Four screws clamp the three aluminium body sections of a servo motor end to end. Each head bears at the bottom of a 7.6 mm counterbore 4.5 mm deep and must not stand out of it. From that seat a 4.5 mm hole runs 101.5 mm to an M4 thread with 11 mm of full turns in a 14 mm hole. The joints must carry 11.7 Nm by friction at about 35 mm radius, and the body warms from 20 to 110 °C. Production takes 40,000 screws a year.

Friction at 0.15 needs 11.7 / (0.15 × 0.035) = 2.2 kN in all. I set 2 kN on each of the four screws, which holds 42 Nm.

Heat adds to that. Aluminium outgrows steel by about 11.5e-6 × 90 × 101.5 = 0.1 mm, which can load each screw with another 2.1 kN. On the thread's 8.78 mm², the weakest section, 4.1 kN is about 470 MPa, which a class 8.8 screw stands. Tightening much harder when cold would use up that margin.

The screw is cold-headed from 23MnB4, thread-rolled, hardened and zinc-plated. The 3.55 mm shank is the blank that the M4 thread is rolled from. At 110 mm long it enters the thread by 8.5 mm, about twice its diameter, and stays clear of the hole's end. The last 16 mm are threaded. The socket head is 7 mm across and 4 mm high, so it lies 0.5 mm below the face.

CAD program (build123d, mm):

```python
"""Tie screw. A socket head M4 longer than the standard's sizes, with its thread rolled up from the shank."""

from build123d import *

TIE_HOLE_D = 4.5
TIE_L = 110
TIE_SHANK_D = 3.55
TIE_ROLLED = 16


def outline(points, plane=Plane.XZ):
    """A polygon; on the XZ plane it is the half section (radius, z) of a round piece."""
    with BuildSketch(plane) as sketch:
        with BuildLine():
            Polyline(*points, close=True)
        make_face()
    return sketch.sketch


def annulus(inner, outer, z=0):
    with BuildSketch(Plane.XY.offset(z)) as sketch:
        Circle(outer / 2)
        Circle(inner / 2, mode=Mode.SUBTRACT)
    return sketch.sketch


HEADS = {"cap": {2.5: (4.5, 2.5, 2), 3: (5.5, 3, 2.5), 4: (7, 4, 3)}, "button": {2.5: (4.7, 1.3, 1.5), 3: (5.7, 1.65, 2)}, "sunk": {3: (6.72, 1.86, 2)}}  # diameter, height, key


def make_screw(kind, d, length):
    head, high, key = HEADS[kind][d]
    tip = [(0, -length), (0.38 * d, -length), (d / 2, 0.12 * d - length)]
    top = {"cap": [(d / 2, 0), (head / 2, 0), (head / 2, 0.9 * high), (head / 2 - 0.1 * high, high), (0, high)],
           "button": [(d / 2, 0), (head / 2, 0), (head / 2, 0.15 * high), (0.46 * head, 0.45 * high), (0.36 * head, 0.8 * high), (0.22 * head, high), (0, high)],
           "sunk": [(d / 2, -high), (head / 2, 0), (0, 0)]}[kind]
    with BuildPart() as screw:
        revolve(outline(tip + top), Axis.Z)
        with BuildSketch(Plane.XY.offset(top[-1][1])):
            RegularPolygon(key / 2, 6, major_radius=False)
        extrude(amount=-0.55 * high, mode=Mode.SUBTRACT)
    return screw.part


with BuildPart() as screw:
    add(make_screw("cap", 4, TIE_L))
    extrude(annulus(TIE_SHANK_D, TIE_HOLE_D), amount=TIE_ROLLED - TIE_L, mode=Mode.SUBTRACT)

result = screw.part
```
